- Sliding half of a tripod leg. It moves between two fixed tubes and sets the height.
- Distances are measured down the leg from its hinge.
- Tubes: 19 mm outside at 55 mm centres, so 36 mm is free between them. A moulded slider needs at least 2 mm on each side.
- The slider caps this part's upper end, stands 5 mm above it and reaches 19 mm below it. It can rise to 62 mm.
- A fixed clamp surrounds the leg from 712 to 748 mm. Its screw presses with 300 N on the leg's middle, square to the plane of the tubes.
- A shoe covers the lowest 34 mm, and its point reaches 106 mm below the leg's end. Pushed right in, 50 mm must stay free for a hand between shoe and clamp.
- Travel: 500 mm, with 150 mm still held between slider top and clamp bottom. It must not pull out.
- Slider and shoe are fixed by 4 mm rivets.
- Load: 150 N along the leg.
- Mud and rain, -25 to 55 °C; 9,000 a year.

One constant section over the whole length calls for an extrusion in 6063-T6, sawn and drilled in a jig.

The section is a 20 x 30 mm box with 1.5 mm walls, which leaves 3 mm a side for the slider. A web runs down its middle, right behind the clamp screw's tip. Without it the screw's 300 N would press on a 1.5 mm wall spanning 27 mm.

With about 710 mm standing free below the clamp, the leg buckles at π² x 69,000 x 9,200 / (4 x 710²) = 3.1 kN, against 150 N.

The length is 778 mm. Pushed in, its lower end is at 845 mm, and 63 mm stays free between clamp and shoe.

Three 4.1 mm holes pass through the wide faces. The ones at 16 and 768 mm from the lower end fix shoe and slider. The one at 642.5 mm takes a rivet whose head meets the clamp after 506 mm of travel, with 180 mm still held.

The part in CadQuery (millimetres):

```python
"""Lower leg. z runs up from its lower end, toward the hinge."""

import cadquery as cq

LEG_W, LEG_T, LEG_WALL, LEG_R, LEG_L = 30, 20, 1.5, 2.5, 778
GUIDE_L = 24
GUIDE_ROOF = 5
LEG_LAP = 120  # a rivet stops the lower leg while its guide is still this far from the clamp
RIVET_HEAD = 7
RIVET_HOLE = 4.1
RIVET_IN = 10
SHOE_RIVET_Z = 16

LEG_HOLES = [(0, z) for z in (SHOE_RIVET_Z, LEG_L - RIVET_IN)]
STOP_Z = LEG_L + GUIDE_ROOF - GUIDE_L - LEG_LAP + RIVET_HEAD / 2
STOP_HOLE = (0, STOP_Z)


def leg_tube():
    """A box with a web behind the clamp screw's tip."""
    cells = (
        cq.Workplane("XY")
        .rarray(1, (LEG_W - LEG_WALL) / 2, 1, 2)
        .rect(LEG_T - 2 * LEG_WALL, (LEG_W - 3 * LEG_WALL) / 2)
        .extrude(LEG_L)
        .edges("|Z")
        .fillet(LEG_R - LEG_WALL)
    )
    return (
        cq.Workplane("XY")
        .rect(LEG_T, LEG_W)
        .extrude(LEG_L)
        .edges("|Z")
        .fillet(LEG_R)
        .cut(cells)
    )


holes = (
    cq.Workplane("YZ")
    .pushPoints([*LEG_HOLES, STOP_HOLE])
    .circle(RIVET_HOLE / 2)
    .extrude(LEG_T, both=True)
)

result = leg_tube().cut(holes)
```
